The lid closes a flow sensor's housing over a heated 0.8 mm tube, keeps both ends of the heated span at one temperature and shuts out draughts, at 15 to 45 °C. Measured from the middle of the housing's foot, the tube lies half in the lid with legs at x ±10, bends of 2.5 mm radius bedded in epoxy and its span 15 up; the legs must flex freely up to 11, and two 1 mm thick windings at x ±2.54 lie against a foam pad of 11.8 x 7.8 x 2. Half of a pin bar, 10.2 x 2.54 x 2.54, sits 22.5 up with 0.64 mm pins leaving at the top, the 29 x 25 housing has M2.5 threads 5 deep at (±4.5, 6) and (±10.5, 20), a circuit board stands 6.4 from the joint, and 3,000 lids are needed a year.

Aluminium 6061 levels the temperature between the tube's two bends, and flat bar mills quickly from both sides.

The groove for the tube is 0.45 deep, just over half its diameter, and 1.5 wide, which leaves room for the epoxy. Round the legs it opens into slots 3 wide and 1.3 deep, up to 11 mm, so the tube can flex there. The pin bar's nest has the same width and depth, so one cutter does both. A 10 mm wide relief keeps the pins 0.48 mm off the metal.

The pad's pocket is 2.5 deep: 2 for the foam and 0.5 for half a winding. Its corners are round for the cutter.

At 3.4 mm thick the lid keeps 0.9 mm of floor behind the pocket. An M2.5 x 8 screw then reaches 4.6 into the 5 mm thread, and its head stays 0.9 mm clear of the board.

The model, in FreeCAD:

```python
"""Sensor lid."""

import FreeCAD as App
import Part
from FreeCAD import Vector

CLEAR = {2.5: 2.7, 3: 3.4}  # clearance holes
FOOT_L = 29
CAP_SPAN = 20
CAP_H = 15
CAP_R = 2.5
LEGS = [(-CAP_SPAN / 2, 0), (CAP_SPAN / 2, 0)]
HOUSING_H = 25
LID_T = 3.4
POCKET_L, POCKET_H, POCKET_R, POCKET_DEPTH = 12, 8, 2, 2.5
CHANNEL_W = 1.5
CHANNEL_DEPTH = 0.45
NEST_W, NEST_DEPTH, FREE_LEG = 3, 1.3, 11  # slots round the legs, and for the header's bar
HEADER_Z = 22.5
PIN_SLOT_W = 10
PIN_SLOT_DEPTH = 0.8
CLAMP_M = 2.5
LID_SCREWS = [(-4.5, 6), (4.5, 6), (-10.5, 20), (10.5, 20)]


def rounded_box(length, height, radius, depth):
    """A box from y = 0 to depth, centred on the y axis, with its edges along y rounded."""
    box = Part.makeBox(length, depth, height, Vector(-length / 2, 0, -height / 2))
    return box.makeFillet(radius, [e for e in box.Edges if e.BoundBox.YLength > depth / 2])


def slot(length, width, depth):
    """A round-ended slot along x, from y = 0 to depth, centred on the y axis."""
    r = width / 2
    c = length / 2 - r
    edges = [
        Part.LineSegment(Vector(-c, 0, r), Vector(c, 0, r)).toShape(),
        Part.Arc(Vector(c, 0, r), Vector(c + r, 0, 0), Vector(c, 0, -r)).toShape(),
        Part.LineSegment(Vector(c, 0, -r), Vector(-c, 0, -r)).toShape(),
        Part.Arc(Vector(-c, 0, -r), Vector(-c - r, 0, 0), Vector(-c, 0, r)).toShape(),
    ]
    return Part.Face(Part.Wire(edges)).extrude(Vector(0, depth, 0))


def clamp_half(thickness):
    """A plate behind y = 0 that takes one pad and half of capillary and header. The tube's bends are bedded, its legs stand free."""
    half = Part.makeBox(FOOT_L, thickness, HOUSING_H, Vector(-FOOT_L / 2, 0, 0))

    outer = rounded_box(CAP_SPAN + CHANNEL_W, 2 * CAP_H + CHANNEL_W, CAP_R + CHANNEL_W / 2, CHANNEL_DEPTH)
    inner = rounded_box(CAP_SPAN - CHANNEL_W, 2 * CAP_H - CHANNEL_W, CAP_R - CHANNEL_W / 2, CHANNEL_DEPTH)
    half = half.cut(outer.cut(inner))

    leg = slot(2 * FREE_LEG, NEST_W, NEST_DEPTH).rotated(Vector(0, 0, 0), Vector(0, 1, 0), 90)
    for x, z in LEGS:
        half = half.cut(leg.translated(Vector(x, 0, z)))
    half = half.cut(slot(POCKET_L, NEST_W, NEST_DEPTH).translated(Vector(0, 0, HEADER_Z)))

    pocket = rounded_box(POCKET_L, POCKET_H, POCKET_R, POCKET_DEPTH)
    half = half.cut(pocket.translated(Vector(0, 0, CAP_H)))

    pin_slot = Part.makeBox(PIN_SLOT_W, 2 * PIN_SLOT_DEPTH, HOUSING_H,
                            Vector(-PIN_SLOT_W / 2, -PIN_SLOT_DEPTH, CAP_H))
    return half.cut(pin_slot).removeSplitter()


lid = clamp_half(LID_T)
for x, z in LID_SCREWS:
    lid = lid.cut(Part.makeCylinder(CLEAR[CLAMP_M] / 2, LID_T, Vector(x, 0, z), Vector(0, 1, 0)))

result = lid
Part.show(result)
```
